- Stiffens the thin side wall of a robot's tub where a wheel's bearing housing is bolted on.
- Datum: axle centre, on the wall's inner face.
- Wall and floor are 2 mm structural steel. The floor's top is 68 mm below the axle.
- A 52 mm spigot passes through at the centre, with four M8 screws on a 75 mm circle, at 45° to upright.
- A motor housing with a 92 mm flange is clamped against the inner side. The spigot reaches 18 mm past the wall's inner face and must enter that housing by at least 12 mm.
- Worst wheel load: 440 N upward, 66 mm outside the wall, with 350 N sideways at the ground, 130 mm below the axle.
- Other brackets start 60 mm above the axle.
- 800 a year.

The sideways force tries to lean the wheel by bending the wall between axle and floor. A flat plate welded to both is the shortest way to stiffen it, so this is laser-cut S355 with no bends.

At 4 mm it is eight times as stiff as the 2 mm wall over the same width, and still leaves the spigot 14 mm inside the motor housing. A 6 mm plate would use up all the spare length.

The top is a half-round of 52 mm radius, which backs the whole 92 mm flange and leaves 10 mm outside the screw holes. From there the flanks run down at 20° to a foot 61 mm wide, which lands on the floor for its weld. The centre hole is 52.4 mm and the screw holes 9 mm, so the plate never competes with the spigot for position.

CAD program (CadQuery, mm):

```python
"""Doubler. x is up and z runs outward, toward the wall; the origin is the axle centre on the plate's inboard face, 4 mm inboard of the wall's inner face."""

import math
import cadquery as cq


def sin(degrees):
    return math.sin(math.radians(degrees))


def cos(degrees):
    return math.cos(math.radians(degrees))


SHEET = 2
PLATE = 4
CLEAR = {3: 3.4, 4: 4.5, 5: 5.5, 6: 6.6, 8: 9}
TYRE_D = 260
AXLE_Z = TYRE_D / 2
FLOOR_Z = 60
FLOOR_TOP = FLOOR_Z + SHEET
DOUBLER_D, DOUBLER_FLANK = 104, 20  # its flanks run down at this angle to a foot that is welded to the floor
SPIGOT_D = 52
HOUSING_PCD = 75

r, drop = DOUBLER_D / 2, AXLE_Z - FLOOR_TOP
flank = [(-r * sin(DOUBLER_FLANK), r * cos(DOUBLER_FLANK)), (-drop, (r - drop * sin(DOUBLER_FLANK)) / cos(DOUBLER_FLANK))]
foot = flank + [(x, -y) for x, y in flank[::-1]]

doubler = (
    cq.Workplane("XY")
    .polyline(foot)
    .threePointArc((r, 0), foot[0])
    .close()
    .extrude(PLATE)
)
spigot_hole = cq.Workplane("XY").circle((SPIGOT_D + 0.4) / 2).extrude(PLATE)
housing_holes = (
    cq.Workplane("XY")
    .polarArray(HOUSING_PCD / 2, 45, 360, 4)
    .circle(CLEAR[8] / 2)
    .extrude(PLATE)
)

result = doubler.cut(spigot_hole).cut(housing_holes)
```
